Hot oil reaches a laminating press at the rear, but its heated plate takes it in near the front. Design the pipe between the two, under the case.

Datum: floor under the press centre, y to the rear, z up; everything lies at x −570. At the front, a flange socket of 48.5 mm bore opens downward at y −1,040. It is 6 mm deep, with its floor at z 665.5. Four M8 screws on a 76 mm circle round it are tightened from below. At the rear, a DN40 flange with a 48.5 mm bore has its sealing face at y 1,330, z 430.

On the way the pipe passes a hanger with a 52.3 mm hole at y 1,236, below a rail at z 528 and above a cloth at z 210. It gets 30 mm of lagging.

The oil has 180 °C and 3 bar, and flows at 12 m³/h. Build rate: 60 a year.

A single tube with one bend needs no joint except at its two flanges. It drops 235.5 mm from the plate's flange, turns, and runs 2,365 mm to the rear.

The tube is S235, 48.3 × 3.2 mm. Stock tube may measure up to 48.8 mm, so both ends are dressed to 48.3 mm over the last 15 mm, to enter the flange bores for welding. Plain steel suits thermal oil. At 12 m³/h the oil runs at 2.4 m/s, and 3 bar stresses the wall by only 2 MPa.

The bend has a radius of 100 mm on the centreline. This leaves about 130 mm of straight pipe under the front flange, where a key reaches the four screws.

Pipe, oil and lagging weigh about 5.8 kg/m. Between the plate's flange and the hanger that gives 57 × 2.28² / 8 = 37 N·m, or 8 MPa, so one hanger is enough. The long leg grows 4.5 mm when hot and slides through it. The plate's own growth carries the front end 2 mm forward, so the rear flange moves 2.5 mm to the rear. The oil supply must join it by a line that can follow, such as a metal hose.

The rear end stops 5 mm short of the flange's sealing face, which leaves room for a weld inside the bore.

CAD program (CadQuery, mm):

```python
"""Oil inlet pipe. Origin in the middle of its front end, at x -570, y -1040, z 665.5 from the brief's datum; y to the rear, z up."""

import cadquery as cq

OIL_HEADER_Y = 1040
PIPE_Z = 430
PORT_Y = 1330
OIL_PIPE, OIL_WALL, OIL_BEND = 48.3, 3.2, 100
NOZZLE_UNDER = 674
OIL_PORTS = ((-570, -OIL_HEADER_Y), (-400, OIL_HEADER_Y))  # inlet and outlet
PIPE_FLANGE_T, PIPE_SOCKET, GASKET_T, GASKET_SEAT = 14, 6, 1.5, 1
PIPE_FLANGE_TOP = NOZZLE_UNDER - GASKET_T + GASKET_SEAT
PIPE_TOP = PIPE_FLANGE_TOP - PIPE_FLANGE_T + PIPE_SOCKET


def oil_pipe_path(port):
    drop = PIPE_Z - PIPE_TOP
    return (
        cq.Workplane("YZ")
        .moveTo(0, 0)
        .lineTo(0, drop + OIL_BEND)
        .tangentArcPoint((OIL_BEND, drop), relative=False)
        .lineTo(PORT_Y - 5 - port[1], drop)
    )


result = (
    cq.Workplane("XY")
    .circle(OIL_PIPE / 2)
    .circle(OIL_PIPE / 2 - OIL_WALL)
    .sweep(oil_pipe_path(OIL_PORTS[0]))
)
```
